Most customers buy the robot without a fieldbus card, which leaves an empty slot in the controller's steel rear plate. It has to be closed, and a technician must be able to open it later when a card is added.

- The slot is 30 × 16 mm, with an M3 thread on its long axis at each end, 40 mm apart.
- Along that axis, the nearest fitting begins 30 mm from the slot's centre.
- No load apart from a push with a finger; indoor use, IP20.
- It should match the zinc-plated plate around it.
- One per robot, 3,000 a year.

A flat blank is enough. I cut it by laser from 1.5 mm DC01 and zinc plate it, which matches the rear plate and is stiff enough over a 30 mm opening.

It measures 50 × 22 mm. That overlaps the slot by 3 mm along its long sides and leaves 5 mm from each screw's centre to the end, so the screw heads sit fully on the sheet. At 25 mm from the centre, it stays 5 mm short of the nearest fitting.

Two 3.4 mm holes, 40 mm apart, take M3 screws into the existing threads, so a screwdriver opens it. The corners are rounded to 2 mm, and tumbling takes off the burr before plating.

The part in CadQuery (millimetres):

```python
"""Fieldbus cover."""

import cadquery as cq

CLEAR = {3: 3.4, 4: 4.5, 5: 5.5, 6: 6.6, 8: 9}

REAR_T = 1.5
FIELDBUS = dict(window=(30, 16), screws=40)

cover = (
    cq.Workplane("XY")
    .box(50, 22, REAR_T, centered=(True, True, False))
    .edges("|Z")
    .fillet(2)
    .faces(">Z")
    .workplane(origin=(0, 0, REAR_T))
    .rarray(FIELDBUS["screws"], 1, 2, 1)
    .hole(CLEAR[3])
)

result = cover
```
